- This part bridges a robot's two shoulder uprights and carries the neck, which a servo turns through a pair of gears.
- Datum: neck axis on this part's underside; x rearward, y sideways.
- Uprights: M6 threads in their top ends at x = ±38, y = ±111.65.
- Neck bearing housing: enters from above with a spigot of 50. Its flange is 66 across, with four M3 screws on a circle of 58.
- Servo: hangs below. Pilot 30 on its shaft's axis, M3 threads 20 and 40 behind that axis at y = ±12. Its case is 34 wide and ends 45 behind the axis.
- Gears: module 1, 48 teeth each, so their centres are 48 apart. The shaft lies behind the neck. The teeth run from 14 to 26 above the datum.
- Load: servo stall of 9 Nm, so 375 N at the teeth; a head of about 2 kg.
- Keep inside x = 105, clear of the back shell.
- 20 a year.

The gears' centre distance is what matters here. I cut the outline and all holes without thread, but for the two seats, by laser from 6.35 mm 6061-T6 plate. The two seats, 50 for the housing and 30 for the servo's pilot, are then bored in one set-up, 48 apart. Laser-cut edges wouldn't locate a bearing housing well enough.

At stall the teeth push their centres apart with 375 × tan 20° = 136 N. In its own plane the plate is very stiff, and 8 of metal is left between the seats. But the gears mesh 17 above the plate's middle, so the push also bends it, with 136 × 17 = 2.3 Nm. Beside the servo's seat the tongue has 18 of metal left, which then sees about 19 MPa. The 375 N itself pulls sideways at the same height, and twists the tongue with 375 × 17 = 6.4 Nm. If the two strips of 9 beside the seat take all of that, they see about 39 MPa of shear. Together this equals about 70 MPa of tension, against a yield of 276.

The thickness also gives the housing's M3 screws 5 of thread, so they need no nuts. Those four holes are drawn at the thread's full 3, but are drilled 2.5 and tapped: that is too small to cut cleanly by laser in this plate. The servo's screws pass through holes of 3.4.

The plate is a bar, 100 by 244, across the uprights. A tongue, 48 wide at its root and 40 at its end, runs back to x = 97 over the servo and stops 8 inside the limit. Two holes of 50, at y = ±72, take out 67 g.

The part in CadQuery (millimetres):

```python
"""Neck plate. The seats of the bearing housing and of the servo's pilot are bored in one set-up: they set the gears' centres."""

import cadquery as cq

LEAD_IN = 0.4
CLEARANCE = {2.5: 2.9, 3: 3.4, 3.5: 3.9, 4: 4.5, 5: 5.5, 6: 6.6, 8: 9}
NECK_PLATE = 6.35
NECK_PLATE_OUTLINE = [(-50, 122, 5), (50, 122, 5), (50, 24, 8), (97, 20, 5)]
UPRIGHT_BOLTS = 76
NECK_HOUSING = 50
NECK_CIRCLE = 58
NECK_TEETH = 48
SERVO_PILOT = 30
SERVO_FACE = [(x, y) for x in (-20, -40) for y in (-12, 12)]
SHOULDER_Y = 240
SHOULDER_FACE = 90
LINK_PLATE = 12.7

FLANGE = 5
RING_FACE = -8
SHOULDER_RING = 19
SHOULDER_MOUNT = RING_FACE - SHOULDER_RING - FLANGE


def both_sides(half):
    return [*half, *((x, -y, *r) for x, y, *r in half[::-1])]


UPRIGHT_Y = SHOULDER_Y - SHOULDER_FACE + SHOULDER_MOUNT - LINK_PLATE / 2

corners = both_sides(NECK_PLATE_OUTLINE)
plate = cq.Workplane("XY").polyline([(x, y) for x, y, r in corners]).close().extrude(NECK_PLATE)

# Bearing housing and servo pilot seats, with their lead-ins
plate = (
    plate.faces(">Z").workplane(origin=(0, 0, 0))
    .hole(NECK_HOUSING)
    .pushPoints([(NECK_TEETH, 0)]).hole(SERVO_PILOT)
    .faces(">Z").edges("%CIRCLE").chamfer(LEAD_IN)
)

for x, y, radius in corners:
    plate = plate.edges(cq.selectors.NearestToPointSelector((x, y, NECK_PLATE / 2))).fillet(radius)

plate = (
    plate.faces(">Z").workplane(origin=(0, 0, 0))
    .rarray(UPRIGHT_BOLTS, 2 * UPRIGHT_Y, 2, 2).hole(CLEARANCE[6])
    .pushPoints([(0, -72), (0, 72)]).hole(50)
    .polarArray(NECK_CIRCLE / 2, 45, 360, 4).hole(3)
    .pushPoints([(NECK_TEETH - x, y) for x, y in SERVO_FACE]).hole(CLEARANCE[3])
)

result = plate
```
